Please design the long member of a drone's landing leg. It leans 23° from upright. Measure along it from the skid's axis.

Below, it sits in a clamp with an 18 mm bore, from 8 to 42 mm, crossed by M3 bolts at 18 and 34 mm. Above, it slides into an 18.1 mm socket that begins at 246 mm and ends at 305 mm, crossed by an M3 bolt at 257 mm. All three bolts lie in the plane in which the leg leans.

A hard landing pushes straight up on the skid with 250 N. The part should be light, and cheap enough to throw away when bent. 200 a year.

Both seats fix the outside at 18 mm, so wall and material are what I can choose. Of the 250 N, 98 N acts across the strut. At the socket's mouth, 246 mm from the skid, that makes 24 N m.

With a 1 mm wall this gives 112 MPa. The upper bolt hole is slightly worse: it lies in the most stretched part of the tube, and I reckon about 120 MPa there. 6061-T6 yields at about 240. A 0.5 mm wall would come to about 217 MPa and leave hardly any margin.

So it is plain 18 x 1 mm tube, sawn to 297 mm, about 43 g. It fills both seats from end to end.

Three 3.2 mm cross holes, at 10, 26 and 249 mm from the lower end, are drilled in one jig so that they line up. A bent strut is replaced by another length of stock tube.

The model, in CadQuery:

```python
"""Strut. z = 0 is its lower end, 8 mm up the leg from the skid's axis; the bolts run along x.
leg_l, socket_bolt, strut_start and strut_end are measured down from the leg's root, 365 mm above the skid's axis."""

import cadquery as cq

leg_l = 365
socket_bolt = 108
strut_d = 18
strut_start = 60
strut_end = 357
tube_wall = 1
tee_bolt_z = (18, 34)
tube_hole = 3.2
strut_holes = (strut_end - socket_bolt, *(strut_end - leg_l + z for z in tee_bolt_z))
d = strut_d
wall = tube_wall
length = strut_end - strut_start
cross_holes = strut_holes

tube = cq.Workplane("XY").circle(d / 2).circle(d / 2 - wall).extrude(length)
bolts = (
    cq.Workplane("YZ")
    .pushPoints([(0, z) for z in cross_holes])
    .circle(tube_hole / 2)
    .extrude(d / 2 + 1, both=True)
)

result = tube.cut(bolts)
```
